Design the gate for a small carabiner on a pocket mirror. Everything is measured from its pivot, a 1.5 mm rivet, along the gate's axis. The frame presents a flat 2.2 mm thick at each end. At the pivot, the flat is a tongue of 2.4 mm radius. At the far end, its edge crosses the axis at 24.7 mm, slanted 35 degrees with the inner side further out, and there the gate must stop when shut. A coil spring, 3.5 mm across, has to lie inside the gate from 7.5 to 22.5 mm. A steel strip, 2 mm wide with 3.1 mm shoulders, enters from the inner side near the pivot and presses on the spring with 17 to 42 N, sliding 2.5 mm as the gate swings 47 degrees. Thumbs and webbing rub on it, often damp. Yearly quantity: 50,000.

A round bar with a bore and two slots can be turned, then cross-drilled and sawn in one clamping. I choose bright 6061-T6 aluminium rod, polished, as it is light and doesn't rust.

The bar is 5 mm across and 31 mm long, 3 mm of it behind the pivot. A 3.7 mm bore from the back guides the spring and ends at 22.5 mm. It leaves a 0.65 mm wall. At the rivet this thin wall bears 43/(2 × 0.65 × 1.5), about 22 MPa, which is low.

Both slots are 2.35 mm wide, 0.15 mm more than the flats. The hinge slot runs to 7.4 mm on the axis, so the strip can enter and swing. The tip's slot has its root at 24.7 mm, slanted 35 degrees to meet the frame's edge squarely; at least 0.7 mm of metal remains between it and the bore. The cheeks beside that slot keep the gate from passing the frame sideways.

The model, in OpenSCAD:

```openscad
// Gate. A bored rod with a slot at each end; the nose slot's slanted root is the shut stop.

$fn = 96;

ROD_D = 5.5;
FLAT_T = 0.4 * ROD_D;
GATE_D = 5;
GATE_L = 31;
GATE_BACK = 3;
GATE_CHAMFER = 0.3;
SLOT_W = FLAT_T + 0.15;
SLOT_SLANT = 35;
HINGE_ROOT = 7.4;
NOSE_ROOT = 24.7;
BORE_D = 3.7;
BORE_END = 22.5;
DRILL_POINT = 140;
RIVET_HOLE = 1.55;

r = GATE_D / 2;
tip = GATE_L - GATE_BACK;
point = BORE_D / 2 / tan(DRILL_POINT / 2);

module bored_rod() {
    rotate([0, 90, 0])
        rotate_extrude()
            polygon([
                [BORE_D / 2, -GATE_BACK],
                [BORE_D / 2, BORE_END],
                [0, BORE_END + point],
                [0, tip],
                [r - GATE_CHAMFER, tip],
                [r, tip - GATE_CHAMFER],
                [r, -GATE_BACK + GATE_CHAMFER],
                [r - GATE_CHAMFER, -GATE_BACK]
            ]);
}

module slot(root, side) {
    translate([root, 0, 0])
        rotate([0, 0, SLOT_SLANT])
            translate([side * 1.5 * GATE_D, 0, 0])
                cube([3 * GATE_D, 4 * GATE_D, SLOT_W], center = true);
}

module gate() {
    difference() {
        bored_rod();
        slot(HINGE_ROOT, -1);
        slot(NOSE_ROOT, 1);
        cylinder(d = RIVET_HOLE, h = 2 * GATE_D, center = true);
    }
}

gate();
```
